- The top board of a white nursery chest, 900 mm wide and 520 mm deep. A changing tray may lie on it: 250 N anywhere.
- Datum: middle of the width, front edge, underside.
- It rests on two 18 mm side boards, flush outside, and on an ash rail 18 mm wide and 50 mm high, from 20 to 38 mm behind the front edge.
- The upper drawer front is 2.5 mm below the underside and must stay clear.
- Cam bolts with a 5 x 11 mm thread screw into it at ±441 mm, 70 and 450 mm back. 6 mm dowels sit at ±441 mm, 102 and 418 mm back.
- A 9 mm back panel, 874.4 mm wide and centred 507 mm back, enters it by 5.2 mm.
- Two wall brackets at ±200 mm pull up to 100 N each. Their 4.2 mm screws, 460 and 484 mm back, reach in 14.8 mm.
- 1,500 a year.

18 mm MDF is flat, paints well and comes as stock sheet. Alone, with 250 N in the middle of 864 mm, it would sag about 4.4 mm at 3 GPa. That is more than the 2.5 mm above the drawer, so it depends on the ash rail under its front edge. A thicker board would add weight to do the same job.

Every hole is on the underside, so the upper face is unbroken. The bracket screws go deepest: their pilots are 15 mm, which leaves 3 mm of board above them.

The groove for the back is 9.8 mm wide and 6 mm deep. It stops about 7 mm short of each end, so it can't be seen from the side. The router cuts the groove and the holes in one setting. All edges are rounded by 2 mm, for small heads and so that the paint doesn't thin out on a sharp corner.

The part in CadQuery (millimetres):

```python
"""Top."""

import cadquery as cq

WIDTH = 900
DEPTH = 520
BOARD, EASE = 18, 2
GROOVE_D, GROOVE_PLAY = 6, 0.8
BACK_T, BACK_Y = 9, 507  # the back, which squares the case and weighs against open drawers, and its middle
TOP_CAM_Y = (70, 450)
CASE_DOWEL_Y = (102, 418)
BRACKET_X, BRACKET_SCREW_Y = 200, (460, 484)  # for studs at 400 centres
BOLT_THREAD_L = 11
DOWEL_D = 6
DOWEL_IN_FACE = 12
INNER_W = WIDTH - 2 * BOARD
TUCK = GROOVE_D - GROOVE_PLAY
BACK_W = INNER_W + 2 * TUCK
HANDS = LEFT, RIGHT = -1, 1
DOWEL_FACE = (DOWEL_D, DOWEL_IN_FACE)
BOLT_PILOT = (3.5, BOLT_THREAD_L + 2)


def pilot(screw, depth):
    return round(0.7 * screw, 1), depth


TOP_HOLES = [
    (*BOLT_PILOT, [(h * (WIDTH - BOARD) / 2, y) for h in HANDS for y in TOP_CAM_Y]),
    (*DOWEL_FACE, [(h * (WIDTH - BOARD) / 2, y) for h in HANDS for y in CASE_DOWEL_Y]),
    (*pilot(4.2, 15), [(h * BRACKET_X, y) for h in HANDS for y in BRACKET_SCREW_Y])]
BACK_GROOVE_W = BACK_T + GROOVE_PLAY
BACK_GROOVE_L = BACK_W + 2 * GROOVE_PLAY + BACK_GROOVE_W

top = (
    cq.Workplane("XY")
    .box(WIDTH, DEPTH, BOARD, centered=(True, False, False))
    .edges()
    .fillet(EASE)
)

groove = (
    cq.Workplane("XY")
    .center(0, BACK_Y)
    .slot2D(BACK_GROOVE_L, BACK_GROOVE_W)
    .extrude(GROOVE_D)
)
top = top.cut(groove)

for d, depth, points in TOP_HOLES:
    top = top.cut(cq.Workplane("XY").pushPoints(points).circle(d / 2).extrude(depth))

result = top
```
